Design the skin of a humanoid's left forearm. It keeps fingers and cables away from moving parts and carries no load but knocks. Distances run down the forearm from the elbow axis; "inward" is toward the torso.

- Elbow drive: 74 mm across, centred on the elbow axis. The upper arm's ring round it is 76 across and lies 39 to 45 inward. The elbow folds forward to 130°.
- Forearm bracket: lies 46 to 53 inward of the forearm's axis, is 26 wide from 42 down, and ends in a round foot, 46 across, at 53 to 61. The foot has an M3 thread in front and one behind, at 58.
- Below it: an actuator 46 across down to 114, a turning flange 38 across to 118, and a turning shaft 22 across. The wrist starts at 196.
- A 3 mm cable enters from the outer side at 46.
- It must go on from the wrist end before the wrist is fitted.
- 20 a year.

The section has to change from a wide, lopsided elbow to a slim round wrist, and at 20 a year there is no mould. I sinter it from PA12 with a 1.6 mm wall, as one open-ended sleeve that slides up over the shaft.

At the elbow end it reaches about 58.5 mm inward, which leaves 3 to 4 mm over the middle of the bracket. Toward the front the skin curves in, so the bracket's front edge sets that reach: about 1.6 mm is left there at 50, and about 1 mm beside the scoop at 43 and at the lower corner at 61. With 1 mm less reach, 0.7 mm would be left at 50 and practically nothing at 61. The sections at 26, 50 and 74 all have that millimetre, because the skin is one smooth surface: if only the one at 74 reached further, the skin would dip toward the bracket between 50 and 26. The sleeve tapers to 30 mm across at 194, with 2.4 mm round the turning shaft and 2 mm before the wrist.

A 39 mm radius is cut round the elbow axis, 2 mm outside the drive and 1 mm outside the upper arm's ring. The front of the upper end is scooped away so that the elbow can fold. A 7 mm slot, open toward the elbow, lets the cable in on the outer side.

Two 10 mm pads reach in to the bracket's foot. Each screw head sits on about 2 mm of nylon. The rear one lies deep in its pad; the front one is sunk by less than 1 mm, so an M3 button head, 1.65 mm high, stands nearly 1 mm proud there.

CAD program (FreeCAD, mm):

```python
"""Left forearm shell: the right one, mirrored.
The elbow axis is y, through the origin. x is forward and z is up, so the brief's distances down the forearm are negative z. On the finished left shell the torso is toward -y."""

import FreeCAD as App
import Part
from FreeCAD import Vector
from math import cos, pi, radians, sin, tan

CLEAR = {2: 2.4, 2.5: 2.9, 3: 3.4, 4: 4.5, 5: 5.5, 6: 6.6, 8: 9}
HEAD = {2: 3.8, 2.5: 4.5, 3: 5.5, 4: 7, 5: 8.5, 6: 10, 8: 13}  # ISO 4762
RING_R = 38
FOREARM_CABLE_Z = -46
FOREARM_SCREW_Z = -58
TWIST_UNIT = (46, 50, 3)
FOREARM_ROWS = [(-194, -15, 15, -15, 15, 2), (-170, -19, 19, -19, 19, 2), (-146, -24, 23, -23, 24, 2), (-122, -28, 26, -26, 31, 2.1), (-98, -31, 27, -27, 43, 2.4),
                (-74, -32, 26.5, -27.5, 55, 2.9), (-50, -33, 26, -28, 58.5, 3.3), (-26, -34, 26, -29, 58.5, 3.3)]  # these three clear the bracket; move them inward together, or the loft dips between them
ARM_SHELL_WALL = 1.6


def outline(*corners, y=0):
    """A flat face through (x, z) corners, square to the y axis; a third number rounds that corner."""
    runs = []
    for k, (x, z, *radius) in enumerate(corners):
        here = Vector(x, y, z)
        a, b = [(Vector(c[0], y, c[1]) - here).normalize() for c in (corners[k - 1], corners[(k + 1) % len(corners)])]
        if not radius:
            runs.append([here])
            continue
        half = a.getAngle(b) / 2
        reach = radius[0] / tan(half)
        runs.append([here + a * reach, here + (a + b).normalize() * (radius[0] * (1 / sin(half) - 1)), here + b * reach])
    return closed(runs)


def rounded_box(x0, x1, z0, z1, r, y=0):
    return outline((x0, z0, r), (x1, z0, r), (x1, z1, r), (x0, z1, r), y=y)


def closed(runs):
    """Arcs (three points) and corners (one), joined by straight lines."""
    edges = []
    for run, after in zip(runs, runs[1:] + runs[:1]):
        if len(run) == 3:
            edges.append(Part.Arc(*run).toShape())
        if (run[-1] - after[0]).Length > 1e-6:
            edges.append(Part.LineSegment(run[-1], after[0]).toShape())
    return Part.Face(Part.Wire(edges))


def counterbored(spot, outward, m, depth, sunk=None):
    """The cutters for a screw hole that goes in against 'outward'."""
    sunk = sunk or m + 0.2
    inward = outward * -1
    return [Part.makeCylinder((HEAD[m] + 0.5) / 2, sunk, spot, inward),
            Part.makeCylinder(CLEAR[m] / 2, depth, spot, inward)]


def radial(angle, r, z):
    """A point at r from the z axis, and the direction outward."""
    outward = Vector(cos(radians(angle)), sin(radians(angle)), 0)
    return outward * r + Vector(0, 0, z), outward


def loop_through(points, z):
    curve = Part.BSplineCurve()
    curve.interpolate(Points=[Vector(x, y, z) for x, y in points], PeriodicFlag=True,
                      Parameters=[float(k) for k in range(len(points) + 1)])
    return Part.Wire([curve.toShape()])


def arm_body(rows, wall=0):
    """A skin along z; y looks toward the torso on the right arm, before mirroring."""
    sections = []
    for k, (z, x0, x1, y0, y1, n) in enumerate(rows):
        bulge = [[abs(v) ** (2 / n) * (1 if v > 0 else -1) for v in (round(cos(j * pi / 10), 9), round(sin(j * pi / 10), 9))] for j in range(20)]
        points = [((x0 + x1) / 2 + ((x1 - x0) / 2 - wall) * u, (y0 + y1) / 2 + ((y1 - y0) / 2 - wall) * v) for u, v in bulge]
        sections.append(loop_through(points, z + (k == len(rows) - 1 and wall) - (k == 0 and wall)))
    return Part.makeLoft(sections, True, False, False, 8)


def elbow_room():
    return Part.makeCylinder(RING_R + 1, 160, Vector(0, -80, 0), Vector(0, 1, 0))


def make_right_forearm_shell():
    r, level = TWIST_UNIT[0] / 2, FOREARM_SCREW_Z
    pads = [Part.makeCylinder(5, 12, *radial(angle, r + 0.1, level)) for angle in (0, 180)]
    scoop = outline((-10, -10), (10, -40, 20), (40, -66), (40, -10), y=-70)
    cable_slot = rounded_box(-3.5, 3.5, FOREARM_CABLE_Z - 3.5, -20, 3.4, y=-40)
    shell = arm_body(FOREARM_ROWS)
    shell = shell.cut(arm_body(FOREARM_ROWS, ARM_SHELL_WALL).cut(pads))
    shell = shell.cut(elbow_room())
    shell = shell.cut(scoop.extrude(Vector(0, 140, 0)))
    shell = shell.cut(cable_slot.extrude(Vector(0, 20, 0)))
    for angle in (0, 180):
        for cutter in counterbored(*radial(angle, r + 14, level), 3, 14, 12):
            shell = shell.cut(cutter)
    return shell


result = make_right_forearm_shell().mirror(Vector(0, 0, 0), Vector(0, 1, 0))
Part.show(result)
```
